Under each rear arm hinge of a small drone, a foot keeps the painted belly off the ground and covers the hinge screw. The datum is the screw's vertical axis, with z = 0 at the ground.

Requirements:
- The belly's flat underside lies at z 3 and reaches 6 mm from the axis.
- A round well opens there: 7.5 mm across at the mouth, 7.4 at its end at z 7.6. The screw head sits above, in a 4.9 mm hole, from z 8.0.
- The foot stays in when the drone is lifted, and comes out by hand for service, again and again.
- It must not press on the screw.
- 10 N on one foot in a hard landing.
- Grass, dust, sunlight, 0 to 40 °C.
- 60,000 a year.

A foot that must grip, cushion and still come out suggests a rubber plug, with no glue. EPDM stands sunlight and weather, and compression moulding suits the small round shape, parted at its shoulder.

The plug is about 7.8 mm across, 0.3 more than the well, and 3 mm long. It ends at z 6, 2 mm below the screw head. A blind hole of about 4 mm makes the plug a ring, which can give inward as it is pushed home; a chamfer starts it.

Below the belly the foot is 3 mm high, 9 mm across at the shoulder and 7.4 at the ground. The shoulder covers the well's mouth and carries the landing load to the flat around it. On the 43 mm² sole, 10 N makes 0.23 MPa. The shoulder bears on a ring from 7.5 to 9 mm across, only 19 mm², and there it makes 0.51 MPa, which EPDM still bears easily in a brief knock.

The part in CadQuery (millimetres):

```python
"""Tail foot. A rubber plug that pulls out to free the hinge screw"""

import cadquery as cq

BELLY_FLOOR = 3.0
FOOT_D, FOOT_STUB, FOOT_TIGHT = 9.0, 7.4, 0.3


def turned(points):
    """A profile revolved about an axis."""
    return cq.Workplane("XZ").polyline(points).close().revolve(360, (0, 0, 0), (0, 1, 0))


foot = turned([
    (0, 0),
    (FOOT_D / 2 - 0.8, 0),
    (FOOT_D / 2, BELLY_FLOOR),
    ((FOOT_STUB + FOOT_TIGHT) / 2 + 0.06, BELLY_FLOOR),
    ((FOOT_STUB + FOOT_TIGHT) / 2 + 0.03, BELLY_FLOOR + 2.6),
    (FOOT_STUB / 2 - 0.2, BELLY_FLOOR + 3),
    (2, BELLY_FLOOR + 3),
    (1.8, 2.2),
    (0, 2.2),
])

result = foot
```
